Four of these upright walls stand across a mobile robot, between its driven wheels and its casters. Each also backs a plastic side cover against kicks. Heights are from the floor, widths from the robot's centreline.

- Above: a steel chassis plate, underside at 157, edge at 230.
- Inboard: the side of a sheet-steel bay, outer face at 95. Its bottom bend ends at 54.
- Outboard: the cover's inner face at 260.3. It may give a little before it is stopped.
- A lug that holds the cover's foot is fixed here by an M5 screw at 241 wide, 76.3 high.
- Along the robot there is room from 166 to 201 mm from the middle, between a suspension arm and a swinging caster.
- Load: a kick of 500 N, straight inward.
- Dry indoor use; 2,000 a year.

The wall has to join plate and bay, and reach out to the cover only where a boot lands. I cut it flat by laser from 2 mm S235 and weld it along both edges, so it also braces the bay against the plate.

The main panel runs from 95 to 226 wide and from 56 to 157 high. It starts just above the bay's bend, where the side is flat.

A nose, 42 mm high, reaches on to 259. That leaves 1.3 mm behind the cover, so the plastic rests free but meets steel early in a kick. 500 N on the 34 x 2 mm of its flat edge is 7 MPa, and the free 33 mm is too short to buckle.

The lug's hole, 5.5 mm, sits in the nose. The nose's outer corners are rounded by 4 mm, and the panel's lower one by 10 mm.

CAD program (CadQuery, mm):

```python
"""Well wall. Its nose backs the side cover (the side skirt's apron), and carries its lug.

Drawn flat: x points outboard from the bay's outer face, 95 from the robot's centreline; y points up from 56 above the floor; z = 0 is the middle of the sheet.
"""

import cadquery as cq

CLEAR = {3: 3.4, 4: 4.5, 5: 5.5, 6: 6.6, 6.35: 6.5, 8: 9, 10: 10.5, 16: 16.3, 22: 22.3}  # 22.3 is the hole of IEC 60947-5-1
SKIRT_Y = 263
SKIRT_WALL = 2.7
APRON_SCREW_Y = 22
APRON_LUG_Z = 61.3
LUG_HOLE = 15
APRON_BACKING = SKIRT_WALL + 1.3  # from an apron's face to the stays that take a kick
PLATE_Z = 157
SHEET = 2
BAY_Y = 95
WELL_Y = 226
WELL_Z = 56
WELL_NOSE = (68, 110)

nose = (
    cq.Workplane("XY")
    .box(SKIRT_Y - APRON_BACKING - BAY_Y, WELL_NOSE[1] - WELL_NOSE[0], SHEET, centered=(False, False, True))
    .edges("|Z and >X")
    .fillet(4)
    .translate((0, WELL_NOSE[0] - WELL_Z, 0))
)

wall = (
    cq.Workplane("XY")
    .box(WELL_Y - BAY_Y, PLATE_Z - WELL_Z, SHEET, centered=(False, False, True))
    .edges("|Z and >X and <Y")
    .fillet(10)
    .union(nose)
    .faces(">Z")
    .workplane(origin=(0, 0, 0))
    .moveTo(SKIRT_Y - APRON_SCREW_Y - BAY_Y, APRON_LUG_Z + LUG_HOLE - WELL_Z)
    .hole(CLEAR[5])
)

result = wall
```
